One arm a year is needed to turn a rover's left front wheel. It takes the push of a linear actuator and passes part of it to the other wheel through a tie rod.

Datum: the kingpin's axis, at axle height.
- The arm joins the flat front of a steel knuckle, 15 mm ahead. The knuckle is 30 mm wide, and its rounded corners leave 24 mm flat.
- The actuator's M8 ball joint is 71 mm ahead and 12 mm inboard. Its top face is 9 mm up.
- The tie rod's M8 joint is 47 mm ahead and 20 mm outboard. Its seat is 17 mm up. At full inboard swing the tie rod passes over the actuator's joint, 20 mm up at its lowest.
- A fixed bracket has an edge 15 mm ahead and 23 mm inboard. The arm normally swings 30° inboard; if the end switch fails, it must stop on this edge before 35°.

The actuator pushes across the rover with up to 700 N. Stones and rain strike the arm.

Both joints and the stop lie in one level layer, so a flat plate does the whole job. The layer between the two joint faces is 8 mm high, and 8 mm plate fills it. It is laser-cut from S355 and welded to the knuckle.

The actuator's joint is screwed from below into an M8 thread in the plate, so no nut stands on top. The tie rod's bolt passes through an 8.1 mm hole.

The root carries the most bending and is 23 mm wide. There 700 N × 56 mm = 39 N m gives 56 MPa, which leaves a wide margin for the weld and for knocks. From the root the plate widens round both holes.

The inboard edge runs straight for 13 mm from the root. This heel meets the bracket's edge at about 33°, past the normal 30° and before the 35° limit.

The part in FreeCAD (millimetres):

```python
"""Drive arm. The left steering arm, drawn out to the M8 hole for the actuator's eye.

x points outboard, y to the rear, z up; the origin is on the kingpin's axis at the plate's mid-height, 13 mm above the axle.
"""

import math

import FreeCAD as App
import Part
from FreeCAD import Vector

KNUCKLE_SECTION = (30, 30, 3)
ARM_REACH = 47
ARM_SPLAY = 20
ARM_PLATE = 8
ARM_HEEL = (-11, -28)  # meets the fixed bracket 3 degrees past the actuator's end switch
BALL_HOLE = 8.1
DRIVE_BALL = (-12, -71)


def contour(points):
    """A face through (u, v) corners; a third number rounds that corner."""
    corners = [Vector(p[0], p[1], 0) for p in points]
    bends = []
    for i, (u, v, *radius) in enumerate(points):
        corner = corners[i]
        if radius and radius[0]:
            r = radius[0]
            back = (corners[i - 1] - corner).normalize()
            ahead = (corners[(i + 1) % len(corners)] - corner).normalize()
            half = back.getAngle(ahead) / 2
            start = corner + back * (r / math.tan(half))
            middle = corner + (back + ahead).normalize() * (r / math.sin(half) - r)
            end = corner + ahead * (r / math.tan(half))
            bends.append((start, middle, end))
        else:
            bends.append((corner,))
    edges = []
    for i, bend in enumerate(bends):
        edges.append(Part.LineSegment(bends[i - 1][-1], bend[0]).toShape())
        if len(bend) == 3:
            edges.append(Part.Arc(*bend).toShape())
    return Part.Face(Part.Wire(edges))


def arm_outline(*tip):
    """From the heel along the knuckle's front, round the tie rod's bolt, and on by the tip's corners."""
    root = -KNUCKLE_SECTION[1] / 2
    return contour([ARM_HEEL, (ARM_HEEL[0], root), (12, root), (ARM_SPLAY + 11, -ARM_REACH + 6, 8), (ARM_SPLAY + 11, -ARM_REACH - 11, 8), *tip])


x, y = DRIVE_BALL
outline = arm_outline((x + 16, -ARM_REACH - 11, 6), (x + 10, y - 11, 10), (x - 14, y - 11, 10))
part = outline.translated(Vector(0, 0, -ARM_PLATE / 2)).extrude(Vector(0, 0, ARM_PLATE))
part = part.cut(Part.makeCylinder(BALL_HOLE / 2, 2 * ARM_PLATE, Vector(ARM_SPLAY, -ARM_REACH, -ARM_PLATE)))
part = part.cut(Part.makeCylinder(8 / 2, 2 * ARM_PLATE, Vector(x, y, -ARM_PLATE)))

result = part
Part.show(result)
```
